A patrol rover's crossbeam ends on each side in a fork that holds a steered leg by its kingpin. This piece is the top of the beam and the fork's upper cheek. The datum is the beam's roll axis, x outward and y up. An 84 mm aluminium tube surrounds that axis, and the piece starts on it with its top face at y = 30.

The kingpin passes (338, 37) and leans 15° inward at the top. The cheek lies square to it, with its inner face 38 mm up the pin from that point and a 25 mm bore for the pin's collar. Two upright aluminium webs, 54 mm over their outsides, stand under the piece and end 30 mm short of the kingpin. When a wheel hits a kerb, the pin pushes the bore fore and aft with 14 kN. Outdoor use, 120 a year.

One strip from tube to kingpin keeps any joint across the strip out of the fork, where the load is worst. The 14 kN acts 30 mm beyond the last support from the webs, so it bends the strip in its own plane with 420 N m. At 8 mm thick and 56 mm wide that is 100 MPa. Welded 6061 yields at about 115, so it holds without much to spare. The width also leaves 1 mm beside each web. That is too narrow for a fillet weld, so each web's upper edge needs a bevel, which the weld fills from outside.

6061-T6 plate is cut flat and rolled once, by the kingpin's 15°. The inside radius of 150 mm, nearly 19 times the thickness, keeps the hard temper from cracking. The end is a 72 mm round eye with 23.5 mm of metal about the bore, where the collar presses with 70 MPa; 30 mm fillets lead from the eye into the strip.

Welding moves a fork, so the bore is reamed afterwards, in line with the lower cheek.

CAD program (build123d, mm):

```python
"""Upper strap."""

from functools import cache
from math import acos, radians, sin, sqrt, tan
from build123d import *

ROLL_Z, BEAM_Y = 665, 809
KINGPIN_X, KINGPIN_Z, KINGPIN_TILT = 338, 702, 15
WASHER_T = 1.6  # ISO 7089, M6 and M8
BOSS_L = 72
BOSS_GAP = 2
CHEEK_T = 8
FORK_IN = BOSS_L / 2 + BOSS_GAP
FORK_OUT = FORK_IN + CHEEK_T
FORK_BORE = 25
LINK_W = 20
BEAM_W = 56
BEAM_H = 60
BEAM_END_D = 72
BEAM_BENDS = {1: 150, -1: 65}  # inside radius of the upper and the lower strap
ROLL_BOSS_D = 84
HEAD_Y = 778
HANGER_X = 138
HANGER = 25
HANGER_PITCH = 36
KINGPIN = Pos(KINGPIN_X, -BEAM_Y, KINGPIN_Z) * Rot(0, -KINGPIN_TILT, 0)
BEAM = Pos(0, -BEAM_Y, ROLL_Z) * Plane.XZ.location  # x across, y up, z to the front


def spot(frame, *xyz):
    return (frame * Pos(*xyz)).position


def within(frame, point):
    return spot(frame.inverse(), point)


def facing(point, way):
    return Plane(Vector(point), z_dir=Vector(way)).location


LINK_LIFT = WASHER_T + LINK_W / 2
HIGH = (Align.CENTER, Align.CENTER, Align.MAX)
CUT = Mode.SUBTRACT


def closed(bends):
    """A face from corners, each one point or the three points of an arc, with straight lines between them."""
    with BuildSketch() as sketch:
        with BuildLine():
            for here, after in zip(bends, bends[1:] + bends[:1]):
                if len(here) == 3:
                    ThreePointArc(*here)
                if (here[-1] - after[0]).length > 1e-6:
                    Line(here[-1], after[0])
        make_face()
    face = sketch.sketch.face()
    return face if face.normal_at().Z > 0 else -face


def outline(*corners):
    """A polygon through (x, y) or, for a rounded corner, (x, y, radius)."""
    points, bends = [Vector(c[0], c[1]) for c in corners], []
    for k, (point, corner) in enumerate(zip(points, corners)):
        if len(corner) < 3 or not corner[2]:
            bends.append((point,))
            continue
        back, on = (points[k - 1] - point).normalized(), (points[(k + 1) % len(points)] - point).normalized()
        half = acos(back.dot(on)) / 2
        reach, middle = corner[2] / tan(half), (back + on).normalized() * corner[2] * (1 / sin(half) - 1)
        bends.append((point + back * reach, point + middle, point + on * reach))
    return closed(bends)


def shifted(path, by):
    """The corners (x, y, radius) of a path that runs at a distance to the left of the given one."""
    points = [Vector(c[0], c[1]) for c in path]
    ways = [(b - a).normalized() for a, b in zip(points, points[1:])]
    corners = []
    for point, corner, a, b in zip(points, path, ways[:1] + ways, ways + ways[-1:]):
        moved = point + Vector(-a.Y - b.Y, a.X + b.X) * by / (1 + a.dot(b))
        corners.append((moved.X, moved.Y, corner[2] - by * (1 if a.cross(b).Z > 0 else -1) if len(corner) > 2 else 0))
    return corners


def folded(path, thickness):
    """The section of a bent sheet with one face on the path and the metal to its left (to its right if negative)."""
    return outline(*path, *shifted(path, thickness)[::-1])


def holes(d, places, depth=None):
    """Holes in the piece that is being built: through along each place's z, or down it to a depth."""
    with Locations(*places):
        if depth:
            Cylinder(d / 2, depth, align=HIGH, mode=CUT)
        else:
            Cylinder(d / 2, 400, mode=CUT)


KINGPIN_IN_BEAM = BEAM.inverse() * KINGPIN


def strap_line(side, start, past):
    """The outer face of the upper (1) or lower (-1) strap: level, then square to the kingpin."""
    eye, end = spot(KINGPIN_IN_BEAM, 0, 0, side * FORK_OUT), spot(KINGPIN_IN_BEAM, past, 0, side * FORK_OUT)
    level = side * BEAM_H / 2
    return [(start, level), (eye.X - (eye.Y - level) / tan(radians(KINGPIN_TILT)), level, BEAM_BENDS[side] + CHEEK_T * (side < 0)), (end.X, end.Y)]


STRAP_START = sqrt(ROLL_BOSS_D**2 - (BEAM_H - 2 * CHEEK_T) ** 2) / 2
HANGER_FACE = HEAD_Y + 2 * LINK_LIFT - BEAM_Y
HANGER_SCREWS = [(s * HANGER_PITCH / 2, HANGER / 2) for s in (-1, 1)]


def strap(side):
    with BuildPart() as piece:
        extrude(folded(strap_line(side, STRAP_START, 0), -side * CHEEK_T), BEAM_W / 2, both=True)
        with Locations(KINGPIN_IN_BEAM * Pos(0, 0, side * (FORK_IN + CHEEK_T / 2))):
            Cylinder(BEAM_END_D / 2, CHEEK_T)
        fillet([edge for edge in piece.edges() if abs(edge.length - CHEEK_T) < 1e-3 and abs(abs(edge.center().Z) - BEAM_W / 2) < 1e-3 and abs(within(KINGPIN_IN_BEAM, edge.center()).X + sqrt(BEAM_END_D**2 - BEAM_W**2) / 2) < 1e-3], 30)
        holes(FORK_BORE, [KINGPIN_IN_BEAM])
        if side < 0:
            holes(6, [facing((HANGER_X + x, -BEAM_H / 2, HANGER_FACE + z), (0, -1, 0)) for x, z in HANGER_SCREWS], CHEEK_T)
    return piece.part


@cache
def make_upper_strap():
    return strap(1)


result = make_upper_strap()
```
